We need 3,000 pieces a year that carry cleaner from a submerged pump, through the 1.2 mm side wall of its housing, to the elbow of a rinsing spout. Measured along the axis from the wall's outer face, the wall has a 12.4 mm hole, and the pump's 12 mm socket begins 14 mm inward and ends at 29 mm; a 9.5 x 1.5 mm O-ring must seal in it. Outward, the elbow's end face stands 6 mm off the wall, with a G1/4 female thread 12.5 mm deep, and a separate bracket stops the elbow from moving away; the water-based cleaner flows at about 5 L/min and at most 0.17 bar, toward a 5.5 mm nozzle.

One end must plug in and the other screw in, with a stop between them. All of it can be turned from 16 mm hexagon bar in C360 brass, which cuts freely and does not rust in the cleaner. The bar's own flats remain as a 6 mm collar, so a spanner can hold the piece while the elbow goes on.

The collar fills the space between wall and elbow. It overlaps the wall's hole by 1.8 mm at the flats, which covers the gap round the shank and sets the depth.

The 11.8 mm shank reaches 26 mm inward: 12 mm into the socket and 3 mm short of its bottom. The groove is 9.7 mm in diameter, leaving 1.15 mm for the 1.5 mm ring, a squeeze of 23%. It lies 7 mm inside the socket's mouth.

The 7 mm bore has 1.6 times the nozzle's area, yet leaves a 1.35 mm wall under the groove. The 12 mm threaded end stops 0.5 mm short of the elbow's thread depth, and a relief behind the thread lets the elbow seat on the collar.

The model, in CadQuery:

```python
"""Spigot. Plugs into the casing's socket; its G1/4 end goes into the elbow."""

import math

import cadquery as cq

PIPE_D = 13.16
RELIEF_D, RELIEF_W = 11, 2.5  # thread relief
SPIGOT_D, SPIGOT_L, SPIGOT_BORE, SPIGOT_HEX, SPIGOT_COLLAR, SPIGOT_THREAD = 11.8, 26, 7, 16, 6, 12
GROOVE_D, GROOVE_W, GROOVE_AT = 9.7, 2, 21


def turned(*profile):
    """Solid of revolution from (diameter, z) corners."""
    return (
        cq.Workplane("XZ")
        .polyline([(d / 2, z) for d, z in profile])
        .close()
        .revolve(360, (0, 0, 0), (0, 1, 0))
    )


def hexagon(across_flats, height):
    return cq.Workplane("XY").polygon(6, across_flats / math.cos(math.pi / 6)).extrude(height)


def pipe_thread(shoulder, length):
    """Corners of a G1/4 male end that points down from its shoulder: relief, crest, chamfer."""
    relief, tip, rise = shoulder - RELIEF_W, shoulder - length, (PIPE_D - RELIEF_D) / 2
    return [(RELIEF_D, shoulder), (RELIEF_D, relief), (PIPE_D, relief), (PIPE_D, tip + rise), (RELIEF_D, tip)]


# Both of the elbow's threads are sealed and locked with pipe sealant
groove_end = GROOVE_AT + GROOVE_W
spigot = (
    turned((0, SPIGOT_L), (SPIGOT_D - 1, SPIGOT_L), (SPIGOT_D, SPIGOT_L - 1), (SPIGOT_D, groove_end), (GROOVE_D, groove_end),
           (GROOVE_D, GROOVE_AT), (SPIGOT_D, GROOVE_AT), (SPIGOT_D, -SPIGOT_COLLAR),
           *pipe_thread(-SPIGOT_COLLAR, SPIGOT_THREAD), (0, -SPIGOT_COLLAR - SPIGOT_THREAD))
    .union(hexagon(SPIGOT_HEX, -SPIGOT_COLLAR))
    .faces(">Z")
    .workplane()
    .hole(SPIGOT_BORE)
)

result = spigot
```
